- One of five sliding blades in an air motor that turns at up to 19,000 rpm.
- Rotor: 25.9 mm diameter. Its radial slots are 2 mm wide, with their floor 5.3 mm from the axis.
- Cylinder: 29.5 mm bore, 1.75 mm off the rotor's axis, hardened steel.
- End plates: bronze, 70 mm apart. In the rear one a channel between radii of 8 and 11 mm brings live air, which must get under the blade to push it out at starting.
- Load: 6.2 bar across the part that stands out of the slot.
- Air with a little oil; the blade rubs all the time and is replaced when worn.
- 500 a year.

The blade must be light, slide on little oil and wear before the cylinder does. Phenolic laminate meets all three. It weighs about 1.2 g, so at full speed it presses on the cylinder with some 60 N.

Where the rotor nearly touches the cylinder, the slot offers 7.65 mm. A height of 7.4 mm leaves 0.25 mm under the blade. At the far side 3.5 mm stands out and 3.9 mm stays guided. Air then bends it with 6 to 7 MPa only.

It is 1.9 mm thick, 0.1 mm less than the slot, and 69.8 mm long, with 0.1 mm at each end plate. Both inner corners are cut away, 4 mm high and 10 mm long. Without that, a blade that is pushed in would shut the space under it off from the air channel. The cuts are alike, so it can be fitted either way round.

Sheet is faced to thickness and the outline milled on tape.

The model, in CadQuery:

```python
"""Vane."""

import cadquery as cq

CYLINDER_L = 70
VANE_T, VANE_H, VANE_L, VANE_HEEL = 1.9, 7.4, CYLINDER_L - 0.2, (4, 10)
VANE_CORNERS = [(0, 0), (0, VANE_L), (VANE_HEEL[0] - VANE_H, VANE_L), (-VANE_H, VANE_L - VANE_HEEL[1]), (-VANE_H, VANE_HEEL[1]), (VANE_HEEL[0] - VANE_H, 0)]

vane = cq.Workplane("XZ").polyline(VANE_CORNERS).close().extrude(VANE_T / 2, both=True)

result = vane
```
